Front armour for a fighting robot's foot, which also has to carry the front of the ankle.

Heights are from the floor, lengths from a datum on the foot's middle line. The cap stands on a 2 mm sole plate whose top is at 3 mm. The plate is 44 mm wide at 59 ahead, and 62 mm wide from 14 ahead backward. It has screw holes at 0 and ±20 mm sideways, 13 ahead. Above, at 19 mm, comes the ankle upright's foot, 56 mm wide and reaching 22 mm ahead, with M2 threads over the same three points. The upright rises at the rear of that foot, and brings the ankle's load down 14 mm behind the threads. Screws from below will clamp the stack.

Side guards start 15 mm ahead, 35 mm from the middle. The cap may reach 80 mm ahead and must not touch the floor. A landing puts 37 N through it, and it kicks other robots. Make ten a year, and make it look aggressive.

It has to be a shell for looks and a solid spacer under the ankle. Printing in PA12 gives both in one piece without a mould.

Three pillars, 7 mm thick with 2.4 mm holes, run from sole to roof, so the screws squeeze the pillars and not the shell. Together they have about 100 mm², so 37 N presses them with only 0.4 MPa. It comes down 14 mm behind them, though, and those 520 N mm would bend them with another 5 MPa if the cap's rear wall gave no help. PA12 bears over 40 MPa, so that is still little.

Round the pillars the cap is a hollow wedge. It rises from a nose 66 mm ahead to a flat top at 19 mm, with a roof of 1.5 mm. It is open below, so the powder falls out.

The skirt hangs round the sole with 0.3 mm of play and hides the plate's edge. It ends 0.5 mm above the floor. At its widest it reaches 34.5 mm from the middle, 0.5 mm clear of the guards.

CAD program (CadQuery, mm):

```python
"""Toe cap."""

import math
import cadquery as cq

SHEET = 2  # thickness of the sole plate
THIN = 1.5  # printed covers
M2_CLEAR = 2.2
PAD = 1
SOLE_TOP, SOLE_HALF, HEEL, TOE = PAD + SHEET, 31, 126, 66
TOE_TOP, TOE_SKIRT = 19, 0.5
TOE_SCREWS = [(-20, -13), (0, -13), (20, -13)]


def outline(*corners, r=0, height=0):
    """The closed wire inside anticlockwise corners (x, y), each rounded by r, or by its own third number."""
    bends = []
    for before, corner, after in zip(corners[-1:] + corners[:-1], corners, corners[1:] + corners[:1]):
        at, radius = cq.Vector(*corner[:2]), corner[2] if len(corner) > 2 else r
        back, on = (cq.Vector(*before[:2]) - at).normalized(), (cq.Vector(*after[:2]) - at).normalized()
        half = back.getAngle(on) / 2
        reach = radius / math.tan(half)
        middle = at + (back + on).normalized() * (radius / math.sin(half) - radius)
        bends.append((at + back * reach, middle, at + on * reach))
    first = bends[0][2]
    path = cq.Workplane("XY", origin=(0, 0, height)).moveTo(first.x, first.y)
    for start, middle, end in bends[1:] + bends[:1]:
        path = path.lineTo(start.x, start.y).threePointArc(middle, end)
    return path.close()


def both_sides(*half):
    """Corners on the +x side, followed by their mirror images."""
    return [*half, *((-c[0], *c[1:]) for c in reversed(half) if c[0])]


def faceted(*rows, r=0):
    """A solid that runs straight from row to row; a row is its height, then its corners."""
    wires = [outline(*corners, r=r, height=at).val() for at, *corners in rows]
    return cq.Workplane(obj=cq.Solid.makeLoft(wires, True))


def sole_outline(play=0):
    return outline(*both_sides((22 + play, 7 - TOE - play, 3), (SOLE_HALF + play, -14, 10), (SOLE_HALF + play, HEEL + play, 3)))


cap = faceted(
    (TOE_SKIRT, *both_sides((23, -TOE), (27, 4 - TOE), (34.5, -15), (34.5, -5))),
    (9, *both_sides((22, 4.5 - TOE), (26, 8 - TOE), (32.5, -15), (32.5, -3))),
    (TOE_TOP, *both_sides((25, -25), (29, -23), (29.5, -15), (29.5, 0))), r=0.6)
cap = cap.cut(faceted(
    (0, *both_sides((20.5, 9 - TOE), (29.5, -15), (29.5, -7))),
    (SOLE_TOP, *both_sides((20.5, 9 - TOE), (29.5, -15), (29.5, -7))),
    (8, *both_sides((23.5, 6.5 - TOE), (31, -15), (31, -5))),
    (TOE_TOP - THIN, *both_sides((27, -24.5), (28.2, -15), (28.2, -2))), r=1.5))

# pillars between sole and upright
cap = cap.union(cq.Workplane("XY").pushPoints(TOE_SCREWS).circle(3.5).extrude(TOE_TOP - 1))
cap = cap.cut(cq.Workplane("XY").pushPoints(TOE_SCREWS).circle(M2_CLEAR / 2 + 0.1).extrude(TOE_TOP + 1))
cap = cap.cut(sole_outline(0.3).extrude(SOLE_TOP))

result = cap
```
